We need 400,000 small feet a year for a 93 g drone, four to each. A foot also hides a screw: it closes the hole through which that screw was driven.

Datum is the flat belly. The hole is 3.73 mm across there and narrows to 3.66 mm at 3 mm depth. The screw's head lies 9.4 mm up the hole and must not be touched. The belly should stand at least 0.8 mm off the table.

The foot must stay in through landings and pocket lint, without glue, and come out with a fingernail or a pick when the drone is repaired. It should not slip or scratch a table.

Grip on the table and grip in the hole both call for something soft, so the foot is a plug moulded in TPE.

Its stem is 3 mm long and 4.0 mm across at the tip, about 0.34 mm more than the hole, and it tapers with the hole, so the squeeze is even along its length. A 0.3 mm bevel brings the tip down to 3.4 mm, which starts it by hand. A blind hole of 1.8 mm up the middle lets the stem give way as it goes in, and keeps the section thin.

The head is 5.2 mm across and 1 mm high. It covers the hole's edge, lifts the belly by 1 mm and leaves a rim to pick at. Its lower edge is rounded by 0.4 mm. The stem ends 6.4 mm short of the screw.

CAD program (CadQuery, mm):

```python
"""Foot. A soft plug that hides a hinge screw; its origin is the belly."""

import math
import cadquery as cq

DRAFT = 0.6
LEAD_IN = 0.3
BELLY_Z = 1.0
FOOT_D, FOOT_STEM_D, FOOT_STEM_H = 5.2, 4.0, 3.0


def tan(angle):
    return math.tan(math.radians(angle))


def boss(d, root, tip, angle=DRAFT):
    """A round boss or core pin, d across at its tip."""
    height = abs(tip - root)
    cone = cq.Solid.makeCone(
        d / 2 + height * tan(angle),
        d / 2,
        height,
        pnt=cq.Vector(0, 0, root),
        dir=cq.Vector(0, 0, tip - root),
    )
    return cq.Workplane(obj=cone)


def pilot(d, root, tip, lead_in=LEAD_IN):
    """A boss with a lead-in at its tip."""
    return boss(d, root, tip).edges(">Z" if tip > root else "<Z").chamfer(lead_in)


foot = (
    cq.Workplane("XY")
    .circle(FOOT_D / 2)
    .extrude(-BELLY_Z)
    .edges("<Z")
    .fillet(0.4)
    .union(pilot(FOOT_STEM_D, 0, FOOT_STEM_H))
    .cut(boss(1.8, FOOT_STEM_H, 0.2))
)

result = foot
```
